- Lower shell of a patrol robot. Datum: floor under mid-axle; x right, y forward, z up.
- Frame plate: underside z 94, x ±152, y −429 to 168. M4 nuts (±84, −392), (±126, −205), (±88, 70); cover screws (±132, −320), (±143, 63).
- Top edge: plane through z 141 at y 0, falling 8° forward, under a strip 374 wide.
- Axle necks 22, z 115; wheels from x ±193.
- Floor: castor collar 22 (0, −380); hatch 220 × 188 (0, −263), tongue 40 × 26 forward at x −60; 60 fan (108, −135); switches 23 (−108, −135), 44 × 30 (0, 135); drop sensors (±103, −410); M5 heads (±85, 99/135).
- Tail: contacts 48 × 7, z 100/129; sonars 16, x ±12, z 194; receiver 12, z 160; M8 socket x −74, z 125.
- Front corners: 12 mm sensors, y 165, z 103.
- 200 yearly.

At 200 a year a large shell doesn't repay an injection mould, so ABS sheet is formed over a raised tool, to a wall of 3 mm, and trimmed. The tool shapes the inside, which is the face that meets the frame plate.

The floor lies at z 91 to 94, flat against the plate, so the metal carries the load and the shell only closes. The side walls lean by about 2° or more to leave the tool, and run into the floor in a curve. They stay within x ±186, clear of the wheels.

The rim is trimmed along the 8° plane. Axle holes of 25 leave 1.5 round the necks, which are pushed in from outside. The contact slots are 0.6 larger than the strips, the hatch has a gap of 1 all round, and the castor's hole is 32. Six slots, 6 wide, let the fan's air out.

The part in build123d (millimetres):

```python
"""Tub."""

import functools
import math
from build123d import *

WHEEL_D = 230
TRACK = 460
AXLE_Z = WHEEL_D / 2
CASTOR_Y = -380
SEAM_Z = 141
SEAM_SLOPE = 8
SEAM = Pos(0, 0, SEAM_Z) * Rot(-SEAM_SLOPE, 0, 0)
WALL = 3
DRAFT = 1.5
FLOOR_Z = 91
TUB = ((225, 186, -461, -130, 236), (130, 180, -456, -130, 211), (106, 178, -455, -130, 204), (97, 176.5, -453.5, -130, 200.5),
       (91.8, 171, -448, -130, 194), (FLOOR_Z, 163, -440, -130, 186)), (3.8, 3), False
HEAD_SLOPE, HEAD_STEP, HEAD_STEP_YS = 9, 19, (-55, -81)
HEAD_RIM = (0, 75, -84, 0, 76, HEAD_SLOPE, HEAD_STEP)
PAD_X = 103
PAD_Y = -410
SONAR_HOLE = 16
SONAR_PITCH = 24
REAR_SONAR = Pos(0, -460, 194) * Rot(90, 0, 0)
RANGE_Y = 165
RANGE_Z = 103
BEACON_Z = 160
BARREL_HOLE = 12
CONTACT_L = 48
CONTACT_W = 7
CONTACT_Y = -448
CONTACT_ZS = (100, 129)
CONTACT_PLAY = 0.6
SOCKET_X, SOCKET_Z, SOCKET_HOLE = -74, 125, 8.2
SCANNER_Y = 135
PLATE_Z = FLOOR_Z + WALL
CASTOR_HOLE = 32
HATCH_Y = -263
HATCH = (220, 188)
HATCH_TONGUE = (40, 26)
HATCH_CORNER = 8
HATCH_GAP = 1
HATCH_AT = Pos(0, HATCH_Y, FLOOR_Z)
FAN_AT = (108, -135)
FAN_SLOTS, FAN_SLOT_W, FAN_SLOT_PITCH = (34, 48, 54, 54, 48, 34), 6, 9
SWITCH_AT, SWITCH_HOLE = (-108, -135), 23
FREEWHEEL_AT = (0, SCANNER_Y)
FREEWHEEL_HOLE = (44, 30)
FREEWHEEL_CORNER = 1.6
BUMPER_BLOCK_AT = (85, 117)
BUMPER_FOOT_PITCH = 36
BUMPER_HEAD_HOLE = 12
DROP_HOLE = 12
REAR_POST = (132, -320)
FRONT_POST = (143, 63)
TUB_SCREW_HALF = ((84, -392), (126, -205), (88, 70))
TUB_AXLE_HOLE = 25
BATTERY_PLUG = (-60, 50)
CLEAR = {2: 2.4, 3: 3.4, 4: 4.5, 5: 5.5, 6: 6.6, 10: 10.5}
CUT = Mode.SUBTRACT


def circle_of(pcd, count, start=0, at=(0, 0)):
    turns = [math.radians(start + 360 * k / count) for k in range(count)]
    return [(at[0] + pcd / 2 * math.cos(t), at[1] + pcd / 2 * math.sin(t)) for t in turns]


def both_sides(points):
    """A right half and its mirror image, in order round the outline."""
    return [*points, *((-x, y) for x, y in reversed(points) if x)]


DROPS = both_sides([(PAD_X, PAD_Y)])
BUMPER_BLOCKS = both_sides([BUMPER_BLOCK_AT])
BUMPER_FOOT_HOLES = circle_of(BUMPER_FOOT_PITCH, 2, 90)
BUMPER_FOOT_SCREWS = [(x, y + v) for x, y in BUMPER_BLOCKS for _, v in BUMPER_FOOT_HOLES]
TUB_SCREWS = both_sides(TUB_SCREW_HALF)
POSTS = both_sides([REAR_POST, FRONT_POST])
SONAR_EYES = circle_of(SONAR_PITCH, 2)


def rounds(d, zs, points=((0, 0),), on=Plane.XY, mode=Mode.ADD):
    """Cylinders at points of a plane, between two heights above it."""
    with Locations(*(on.location * Pos(x, y, sum(zs) / 2) for x, y in points)):
        Cylinder(d / 2, abs(zs[1] - zs[0]), mode=mode)


def holes(d, zs, points=((0, 0),), on=Plane.XY):
    rounds(d, zs, points, on, CUT)


def drafted(depth, angle=DRAFT):
    return depth * math.tan(math.radians(angle))


def rounded(width, height, corner, on=Plane.XY, at=(0, 0)):
    with BuildSketch(on) as shape:
        with Locations(at):
            if not corner:
                Rectangle(width, height)
            elif 2 * corner < height:
                RectangleRounded(width, height, corner)
            else:
                SlotOverall(width, height)
    return shape.sketch


def slots(lengths, width, pitch, on, at):
    """A grille of parallel slots."""
    with BuildSketch(on) as shape:
        for k, length in enumerate(lengths):
            with Locations((at[0], at[1] + pitch * (k - (len(lengths) - 1) / 2))):
                SlotOverall(length, width)
    return shape.sketch


def eased(rows, count):
    """Rows at even steps, on curves that pass through the given ones and never overshoot them."""
    steps = [math.hypot(b[0] - a[0], max(abs(b[1] - a[1]), abs(b[2] - a[2]))) ** 0.7 for a, b in zip(rows, rows[1:])]
    rates = [[(v - u) / h for u, v in zip(a, b)] for a, b, h in zip(rows, rows[1:], steps)]
    slopes = [rates[0], *([2 * p * q / (p + q) if p * q > 0 else 0 for p, q in zip(a, b)] for a, b in zip(rates, rates[1:])), rates[-1]]
    out = []
    for i in range(count):
        s, k = i * sum(steps) / (count - 1), 0
        while k < len(steps) - 1 and s > steps[k]:
            s, k = s - steps[k], k + 1
        t, h = s / steps[k], steps[k]
        out.append([(1 + 2 * t) * (1 - t) ** 2 * a + t * (1 - t) ** 2 * h * p + t * t * (3 - 2 * t) * b + t * t * (t - 1) * h * q
                    for a, b, p, q in zip(rows[k], rows[k + 1], slopes[k], slopes[k + 1])])
    return out


def outline(row, fullness, count=48):
    """Points round one row, clockwise from its front; a fullness of 2 is an ellipse, 4 a full oval."""
    z, half, back, widest, front, slope, step = (*row, 0, 0)[:7]
    points = []
    for k in range(count):
        across, ahead = math.sin(2 * math.pi * k / count), math.cos(2 * math.pi * k / count)
        n = fullness[ahead > 0]
        r = (abs(across) ** n + abs(ahead) ** n) ** (-1 / n)
        y = widest + (front - widest if ahead > 0 else widest - back) * r * ahead
        t = min(1, max(0, (y - HEAD_STEP_YS[0]) / (HEAD_STEP_YS[1] - HEAD_STEP_YS[0])))
        points.append(Vector(half * r * across, y, z - drafted(y, slope) + step * t * t * (3 - 2 * t)))
    return points


def closed_curve(points):
    return Wire([Edge.make_spline(points, periodic=True, parameters=list(range(len(points) + 1)))])


@functools.cache
def skin(form, depth=0.0):
    """The solid that a form's rows enclose, or what is left of it at a depth under its surface."""
    rows, fullness, on_seam = form
    net = [outline(row, fullness) for row in eased(rows, 24)]
    up = Vector(0, 0, math.copysign(1, rows[-1][0] - rows[0][0]))
    sections = []
    for i, ring in enumerate(net):
        points = []
        for k, p in enumerate(ring):
            if i == len(net) - 1:
                inward = -up
            else:
                rise = (net[i + 1][k] - p).normalized() + (p - net[i - 1][k]).normalized() if i else up.rotate(Axis.X, -HEAD_SLOPE * (HEAD_RIM in rows))
                inward = ((ring[(k + 1) % len(ring)] - ring[k - 1]).cross(rise) * up.Z).normalized()
            points.append(p + inward * depth)
        sections.append(closed_curve(points))
    return Solid.make_loft([SEAM * s for s in sections] if on_seam else sections)


def spot(form, depth, start, way):
    """The tangent plane where a ray from inside leaves a form; its z points outward."""
    point, normal = skin(form, depth).find_intersection_points(Axis(start, way))[-1]
    return Plane(point, z_dir=normal if normal.dot(Vector(way)) > 0 else -normal)


def rear(y):
    """A plane across the robot that looks back; its points are (x, z)."""
    return Plane.XZ.offset(-y)


def side(x):
    """A plane along the robot that looks to the right; its points are (y, z)."""
    return Plane.YZ.offset(x)


SOCKET_AT = spot(TUB, 0, (SOCKET_X, -300, SOCKET_Z), (0, -1, 0))


def level(plane):
    """The same plane with its x level."""
    return Plane(plane.origin, Vector(0, 0, 1).cross(plane.z_dir), plane.z_dir)


CORNER_RANGES = [level(spot(TUB, 0, (0, RANGE_Y, RANGE_Z), (way, 0, 0))) for way in (-1, 1)]
BEACON = level(spot(TUB, 0, (0, -300, BEACON_Z), (0, -1, 0)))


def contact_slots(y):
    return slots([CONTACT_L + CONTACT_PLAY] * 2, CONTACT_W + CONTACT_PLAY, CONTACT_ZS[1] - CONTACT_ZS[0], rear(y), (0, sum(CONTACT_ZS) / 2))


def fan_grille():
    return slots(FAN_SLOTS, FAN_SLOT_W, FAN_SLOT_PITCH, Plane.XY.offset(FLOOR_Z), FAN_AT)


def hatch_outline(grown=0):
    """Its tongue covers the notch for the battery's plug."""
    with BuildSketch() as shape:
        Rectangle(*HATCH)
        with Locations((BATTERY_PLUG[0], HATCH[1] / 2)):
            Rectangle(HATCH_TONGUE[0], 2 * HATCH_TONGUE[1])
        fillet(shape.vertices(), HATCH_CORNER)
        if grown:
            offset(amount=grown)
    return shape.sketch


def freewheel_window(grown=0, z=FLOOR_Z):
    return rounded(*(size + 2 * grown for size in FREEWHEEL_HOLE), FREEWHEEL_CORNER + grown, Plane.XY.offset(z), FREEWHEEL_AT)


floor = (FLOOR_Z - 1, PLATE_Z + 1)
with BuildPart() as tub:
    add(skin(TUB))
    add(skin(TUB, WALL), mode=CUT)
    split(bisect_by=Plane(SEAM), keep=Keep.BOTTOM)
    holes(CLEAR[4], floor, TUB_SCREWS + POSTS)
    holes(CASTOR_HOLE, floor, [(0, CASTOR_Y)])
    holes(SWITCH_HOLE, floor, [SWITCH_AT])
    holes(DROP_HOLE, floor, DROPS)
    extrude(fan_grille(), WALL + 1, both=True, mode=CUT)  # air outlet
    extrude(HATCH_AT * hatch_outline(HATCH_GAP), WALL + 1, both=True, mode=CUT)
    extrude(freewheel_window(), WALL + 1, both=True, mode=CUT)
    holes(BUMPER_HEAD_HOLE, floor, BUMPER_FOOT_SCREWS)
    for window in (*CORNER_RANGES, BEACON):
        holes(BARREL_HOLE, (-WALL - 2, 2), on=window)
    holes(TUB_AXLE_HOLE, (-TRACK / 2, TRACK / 2), [(0, AXLE_Z)], side(0))
    holes(SONAR_HOLE, (-10, 5), SONAR_EYES, Plane(REAR_SONAR))
    extrude(contact_slots(CONTACT_Y + 2), 20, mode=CUT)
    holes(SOCKET_HOLE, (-6, 2), on=SOCKET_AT)  # M8 charging socket

result = tub.part
```
